Background: a 5 A blade fuse slides into a car audio unit parallel to its circuit board. Each of its two blades needs a terminal that conducts, grips and lets go again when the fuse is pulled.

Datum: x = 0 at the face of the fuse's body, with the blade pointing to minus x; y = 0 on the blade's middle; z = 0 on the board's top.
- Blade: 6.5 long, 5.2 wide in y, 0.65 thick, centred at z 4.2.
- A plastic guide fills the space down to x -2.6.
- The second terminal is centred 9.3 mm away in y.
- The board is 1.6 mm thick, with a steel floor 5.6 mm below its top.
- The two terminals together must hold the fuse with a pull of 5 to 20 N, taking friction as 0.3.
- Dry cabin, vibration.

Volume: 40,000 a year, two in each unit.

Contact force has to come from a spring that also conducts and solders, so the terminal is tin-plated phosphor bronze, 0.5 mm thick, stamped and folded in a progressive die.

Two forks folded into a U, 4 mm wide overall, both bear on the 5.2 mm blade and stand steadily on four pins. The lower jaw is stiff and sets the blade's height. The upper arm is the spring: 1.1 mm deep and about 10 mm long.

The jaws' gap is 0.4 mm, so a 0.65 mm blade lifts each arm 0.25 mm. The force is 3 x 110,000 x 0.055 x 0.25 / 10.15³, about 4.3 N, and a little less as the root gives. Stress at the root is near 420 MPa, so the strip must be spring-hard. Four arms with two faces each at 0.3 friction give a pull of about 10 N.

The mouths flare to catch the blade. The forks start at x -2.9, 0.3 mm behind the guide. The bend radius is 1 mm, twice the thickness.

CAD program (FreeCAD, mm):

```python
"""Fuse terminal. Two forks folded into a U that stands on four pins; each fork's spring arm presses the blade on the jaw below it."""

import FreeCAD as App
import Part
from FreeCAD import Vector

FUSE_Z = 10.8
BOARD_Z, BOARD_T = 5, 1.6
DECK = BOARD_Z + BOARD_T
LEAD_L = 3.4
BLADE = (6.5, 5.2, 0.65)
FUSE_H = FUSE_Z - DECK
CLIP_T, CLIP_R, CLIP_W, CLIP_PIN = 0.5, 1, 4, 1
CLIP_FRONT, CLIP_NOSE, CLIP_ROOT, CLIP_BACK = -2.9, (-4.1, -4.8), -14.6, -17.5
JAW_H, JAW_GAP, JAW_LEAD = FUSE_H - BLADE[2] / 2, 0.4, 0.9  # the blade lifts each arm 0.25, with 4 N
THROAT, ARM_H = (0.3, 0.6), 1.1  # room under and over the jaws' gap; depth of the spring arm
CLIP_H, CLIP_PIN_X = JAW_H + JAW_GAP + THROAT[1] + ARM_H, (-4.5, -13.5)
CLIP_LEADS = [(x, s * (CLIP_W - CLIP_T) / 2) for s in (-1, 1) for x in CLIP_PIN_X]


def fork_slot():
    """The edge of a fork's slot, from the lower lip to the upper: x, z."""
    lower = [(CLIP_FRONT, JAW_H - JAW_LEAD), *[(x, JAW_H) for x in CLIP_NOSE], (CLIP_NOSE[1] - THROAT[1], JAW_H - THROAT[0]), (CLIP_ROOT, JAW_H - THROAT[0])]
    z = JAW_H + JAW_GAP
    upper = [(CLIP_ROOT, z + THROAT[1]), (CLIP_NOSE[1] - THROAT[1], z + THROAT[1]), *[(x, z) for x in CLIP_NOSE[::-1]], (CLIP_FRONT, z + JAW_LEAD)]
    return lower + upper


def round_back(solid, axis, radius):
    """Fillet the edges that run along axis at the back (lowest x) of a solid."""
    back = min(v.X for v in solid.Vertexes)
    edges = [
        e
        for e in solid.Edges
        if all(abs(v.X - back) < 1e-6 for v in e.Vertexes)
        and abs(e.tangentAt(e.FirstParameter).dot(axis)) > 0.99
    ]
    return solid.makeFillet(radius, edges)


length = CLIP_FRONT - CLIP_BACK
inside = Part.makeBox(length, CLIP_W - 2 * CLIP_T, CLIP_H, Vector(CLIP_BACK + CLIP_T, CLIP_T - CLIP_W / 2, 0))
inside = round_back(inside, Vector(0, 0, 1), CLIP_R)

points = [Vector(x, -CLIP_W, z) for x, z in fork_slot()]
slot = Part.Face(Part.makePolygon(points + points[:1])).extrude(Vector(0, 2 * CLIP_W, 0))
slot = round_back(slot, Vector(0, 1, 0), CLIP_T)

pins = [
    Part.makeBox(CLIP_PIN, CLIP_T, LEAD_L, Vector(x - CLIP_PIN / 2, y - CLIP_T / 2, -LEAD_L))
    for x, y in CLIP_LEADS
]

clip = Part.makeBox(length, CLIP_W, CLIP_H, Vector(CLIP_BACK, -CLIP_W / 2, 0))
clip = round_back(clip, Vector(0, 0, 1), CLIP_R + CLIP_T)
clip = clip.cut(inside).cut(slot).multiFuse(pins).removeSplitter()

result = clip
Part.show(result)
```
